Could you draw the black trim for a toy quadcopter's roof? It should give the plain egg a racing car's line from the side. 100,000 a year. Millimetres; origin at the craft's centre on the floor, x left, y aft, z up.

The roof is an ellipsoid about (0,0,15.5), half-axes 21, 28 and 17. Its recess is 1 deep. Outer edge, both sides: (13,-29), (15.5,-22), (17.3,-15), (17.4,-9.5), (14.2,-2), (12.8,3), (11.4,18.5), (10.6,29). Inner edge: (0,-26.4), (6.7,-23.3), (11.3,-14.3), (12.7,-8.5), (10.4,0.5), (9.3,11), (4.8,17.5), (0,18.2). It stops at z 21.55 behind y 0; over the front arms its lower edge climbs from y -23.1, z 17.2 to y -4, z 24. Round the nose it runs down to the roof's lower edge at z 15.5, which sits on the lower shell.

Two clear lenses share the recess: inner edge (9.3,-25) to (14.1,-9.3), lower edge from y -25, z 17.9 to y -9.3, z 27.2. Two 2 mm posts pass through at (±6,20.3). Nothing above z 40; handling loads only.

The recess and lenses fix the outline, so what I choose is the fit and the relief. The piece is moulded in black ABS, which needs no paint and glues well to the roof.

It is about 1.07 mm thick. With 0.03 mm for the glue it stands 0.1 mm proud of the roof. All round, and at the lenses, I leave 0.1 mm so that it drops in without trimming. The bottom edge at the nose has the same gap and ends at z 15.6: flush with the roof's at z 15.5 it would have none to the lower shell, and a slightly long piece would hold the body's seam open. The two post holes are 2.2 mm at their narrowest, so the posts pass through without bearing on it.

For the side view, a rail runs along each side from y -7.4 to 13.6. It is 1.7 mm wide with a rounded top, and swells from 0.4 to 2.9 mm above the roof before it drops away again. The highest point is near z 32.5, well inside the limit. The rails' flanks lean 2°, so they leave the tool upward with the rest.

The model, in CadQuery:

```python
"""Trim."""

from math import hypot, radians, tan
import cadquery as cq

DRAFT = 1
GLUE = 0.03  # bond line under a glued face
PLAY = 0.1  # each side, where moulded edges slip together
FAR = 40  # reach of a cut that runs right through
BODY_L, BODY_W = 56, 42
SEAM = 15.5
CROWN = 17  # above the seam
PANEL = [(0, -26.4), (3.6, -25.6), (6.7, -23.3), (9.2, -19.3), (11.3, -14.3), (12.7, -8.5), (11.9, -4.2), (10.4, 0.5), (9.6, 5.5), (9.3, 11), (8.2, 15), (4.8, 17.5), (0, 18.2)]
TRIM_EDGE = [(13, -29), (15.5, -22), (17.3, -15), (17.4, -9.5), (16.4, -5.6), (14.2, -2), (12.8, 3), (11.9, 11), (11.4, 18.5), (11, 24), (10.6, 29)]
TRIM_SILL = [(-23.1, 17.2), (-20, 18.8), (-14.5, 21.6), (-9, 23.4), (-4, 24)]  # y, z: the trim's lower edge, from the nose back over the arms
TRIM_T = 1
RAIL = [(15.4, -7.4, 0.4), (13.3, -4, 1.2), (11.8, -0.5, 2.1), (11.1, 3, 2.7), (10.8, 6.5, 2.9), (10.6, 10, 2.6), (10.5, 12.4, 1.9), (10.5, 13.6, 0.7)]  # x, y, height
RAIL_W = 1.7
LENS_EDGE = [(9.3, -25), (10, -22), (11.3, -18.4), (12.8, -14), (14.1, -9.3)]  # x, y: inner edge
LENS_SILL = [(-25, 17.9), (-21.5, 19.6), (-17.2, 22), (-13, 24.1), (-9.3, 27.2)]  # y, z: lower edge
STRUT_X, STRUT_Y, STRUT_D, STRUT_FOOT = 6, 20.3, 2, 23.2
DOOR_TOP = 21.4
DOOR_GAP = 0.15
TAIL_TOP = DOOR_TOP + DOOR_GAP
STRUTS = [(STRUT_X, STRUT_Y), (-STRUT_X, STRUT_Y)]


def block(x0, x1, y0, y1, z0, z1):
    return cq.Workplane("XY").box(x1 - x0, y1 - y0, z1 - z0, centered=False).translate((x0, y0, z0))


def pin(at, tip, root, d, draft=DRAFT):
    """An upright core pin, d across at the height of its tip and widening toward its root."""
    length = root - tip
    return cq.Solid.makeCone(d / 2, d / 2 + length * tan(radians(draft)), length, cq.Vector(*at, tip), cq.Vector(0, 0, 1))


def both_sides(half):
    """A run of points on +x and its mirror image, in order round the outline."""
    return half + [(-x, y) for x, y in reversed(half) if x]


def grown(points, by, closed):
    """Points of an anticlockwise outline, moved outward."""
    last = len(points) - 1
    ends = [(points[k - 1], points[(k + 1) % (last + 1)]) if closed else (points[max(k - 1, 0)], points[min(k + 1, last)]) for k in range(last + 1)]
    return [(x + by * (b[1] - a[1]) / hypot(b[0] - a[0], b[1] - a[1]), y - by * (b[0] - a[0]) / hypot(b[0] - a[0], b[1] - a[1])) for (x, y), (a, b) in zip(points, ends)]


def egg(grow=0):
    """The body's half above the seam, grown outward."""
    half = cq.Solid.makeSphere(1, angleDegrees1=0, angleDegrees2=90).rotate(cq.Vector(0, 0, 0), cq.Vector(0, 0, 1), 90)
    stretch = cq.Matrix([[BODY_W / 2 + grow, 0, 0, 0], [0, BODY_L / 2 + grow, 0, 0], [0, 0, CROWN + grow, SEAM], [0, 0, 0, 1]])
    dome = max(half.transformGeometry(stretch).Faces(), key=lambda face: face.Area())
    rim = max(dome.Edges(), key=lambda edge: edge.Length())
    base = cq.Face.makeFromWires(cq.Wire.assembleEdges([rim]))
    return cq.Workplane(obj=cq.Solid.makeSolid(cq.Shell.makeShell([dome, base])))


def crown_z(x, y):
    return SEAM + CROWN * (1 - (2 * x / BODY_W) ** 2 - (2 * y / BODY_L) ** 2) ** 0.5


def panel_zone(grow=0):
    outline = grown(both_sides(PANEL), grow, True)
    return cq.Workplane("XY").spline(outline, periodic=True, makeWire=True).extrude(FAR)


def trim_zone(grow=0):
    """The band round the top panel, seen from above."""
    edge = grown(TRIM_EDGE, grow, False)
    return (
        cq.Workplane("XY")
        .moveTo(0, edge[0][1])
        .lineTo(*edge[0])
        .spline(edge[1:], includeCurrent=True)
        .lineTo(0, edge[-1][1])
        .mirrorY()
        .extrude(FAR)
        .cut(panel_zone(-grow))
    )


def sill(run, grow):
    """All that lies under a line along the flank, given by y and z."""
    run = [(y, z + grow) for y, z in run]
    return (
        cq.Workplane("YZ")
        .moveTo(*run[0])
        .spline(run[1:], includeCurrent=True)
        .lineTo(run[-1][0], -1)
        .lineTo(run[0][0] - 5 - grow, -1)
        .close()
        .extrude(FAR, both=True)
    )


def lens_zone(side, grow=0):
    edge = [(side * (x - grow), y) for x, y in LENS_EDGE]
    return (
        cq.Workplane("XY")
        .moveTo(*edge[0])
        .spline(edge[1:], includeCurrent=True)
        .lineTo(side * FAR / 2, edge[-1][1])
        .lineTo(side * FAR / 2, edge[0][1])
        .close()
        .extrude(FAR)
        .cut(sill(LENS_SILL, -grow))
    )


def rail(side):
    """One of the trim's two raised rails."""
    sections = []
    for x, y, height in RAIL:
        top, half = crown_z(x, y) + height, RAIL_W / 2
        foot, flare = top - 6, half + 5 * tan(radians(2))
        section = (
            cq.Workplane("XZ", origin=(side * x, y, 0))
            .moveTo(-flare, foot)
            .lineTo(-half, top - half)
            .threePointArc((0, top), (half, top - half))
            .lineTo(flare, foot)
            .close()
        )
        sections.append(section.val())
    return cq.Workplane(obj=cq.Solid.makeLoft(sections))


def make_trim():
    trim = egg(0.1).union(rail(1)).union(rail(-1))
    trim = trim.intersect(trim_zone(-PLAY))
    trim = trim.cut(egg(GLUE - TRIM_T))
    # what the trim's recess leaves standing: over the front arms and over the door
    trim = trim.cut(sill([(y - PLAY / 2, z) for y, z in TRIM_SILL], PLAY))
    trim = trim.cut(block(-FAR, FAR, 0, FAR, -1, TAIL_TOP + PLAY))
    trim = trim.cut(block(-FAR, FAR, -FAR, 0, -1, SEAM + PLAY))  # the nose stays clear of the lower shell
    for side in (1, -1):
        trim = trim.cut(lens_zone(side, PLAY))
    for at in STRUTS:
        trim = trim.cut(pin(at, STRUT_FOOT, SEAM + CROWN, STRUT_D + 2 * PLAY))
    return trim


result = make_trim()
```
